Engine oil splashes above a sliding rod in a fuel pump; the room below must stay dry. Design the seal between them. Datum: rod axis and the ledge that the seal is pressed up against.

- Rod: 5 mm, smooth, travels 7 mm. The seal goes on from the rod's plain end.
- Ledge: flat, from 15 to 22.6 mm diameter. The 15 mm bore continues above it.
- A moving lever comes down to 6 mm above the ledge.
- From below, a steel ring, flat from 16.4 to 21.6 mm diameter, presses the seal with 33 to 52 N. Nothing else holds it.
- Hardly any pressure difference; oil and petrol vapour, -20 to +100 °C.
- 20,000 a year, at low cost.

One moulded nitrile piece can seal on both the rod and the ledge.

On the rod, a lip with a 4.6 mm bore grips the 5 mm shank by 0.2 mm all round. It stands on a cone that reaches up into the bore; the wall is about 1.6 mm thick, but soft enough to follow a rod that runs slightly off centre. The lip's top is about 4.1 mm above the ledge, below the lever.

On the ledge, 33 N over a whole flat flange would press too gently. I put a narrow ridge on the flange at 18.4 mm diameter. Its crest is 0.6 mm wide and 58 mm long, so 33/(0.6 × 58) gives about 1 MPa. The ridge stands 0.6 mm proud of the 1.4 mm flange. Over its mean width of 0.9 mm, 33 N gives 0.63 MPa; with a modulus of about 5 MPa, usual for 70 Shore A nitrile, that closes it by 0.6 × 0.63/5, or about 0.08 mm. This takes up a ledge that is a few hundredths out of flat, and the flange stays clear, so the ridge keeps the whole force.

The mould parts away from the lip's sealing edge.

The part in FreeCAD (millimetres):

```python
"""Rod seal, as moulded. z = 0 is its underside, on the steel ring; the ridge's crest at z = 2 meets the ledge."""

import math

import FreeCAD as App
import Part
from FreeCAD import Vector

ROD_D = 5
SEAL_R = 10.8
SEAL_FLANGE = 1.4
SEAL_FREE = 2
SEAL_RIDGE_R = 9.2


def outline(*corners):
    """A polygon; a third number rounds that corner."""
    points = [Vector(c[0], 0, c[1]) for c in corners]
    stops = []
    for i, corner in enumerate(corners):
        point = points[i]
        if len(corner) > 2:
            radius = corner[2]
            back = (points[i - 1] - point).normalize()
            ahead = (points[(i + 1) % len(points)] - point).normalize()
            half = back.getAngle(ahead) / 2
            inward = (back + ahead).normalize()
            length = radius / math.tan(half)
            middle = point + inward * (radius / math.sin(half) - radius)
            stops.append((point + back * length, middle, point + ahead * length))
        else:
            stops.append((point,))
    edges = []
    for i, stop in enumerate(stops):
        edges.append(Part.LineSegment(stops[i - 1][-1], stop[0]).toShape())
        if len(stop) > 1:
            edges.append(Part.Arc(*stop).toShape())
    return Part.Face(Part.Wire(edges))


def round_body(*corners):
    """The solid that a half section (r, z) sweeps about z."""
    return outline(*corners).revolve(Vector(0, 0, 0), Vector(0, 0, 1), 360)


seal = round_body((5.2, 0, 0.5), (SEAL_R, 0), (SEAL_R, SEAL_FLANGE), (6.4, SEAL_FLANGE, 0.5), (3.8, 4.6, 0.8), (3.7, 6), (ROD_D / 2 + 0.3, 6),
                  (ROD_D / 2 - 0.2, 5.3), (ROD_D / 2 - 0.2, 4.2, 0.5))
# a narrow ridge, which the steel ring presses against the ledge
seal = seal.fuse(round_body((SEAL_RIDGE_R - 0.6, SEAL_FLANGE), (SEAL_RIDGE_R + 0.6, SEAL_FLANGE), (SEAL_RIDGE_R + 0.3, SEAL_FREE), (SEAL_RIDGE_R - 0.3, SEAL_FREE)))

result = seal.removeSplitter()
Part.show(result)
```
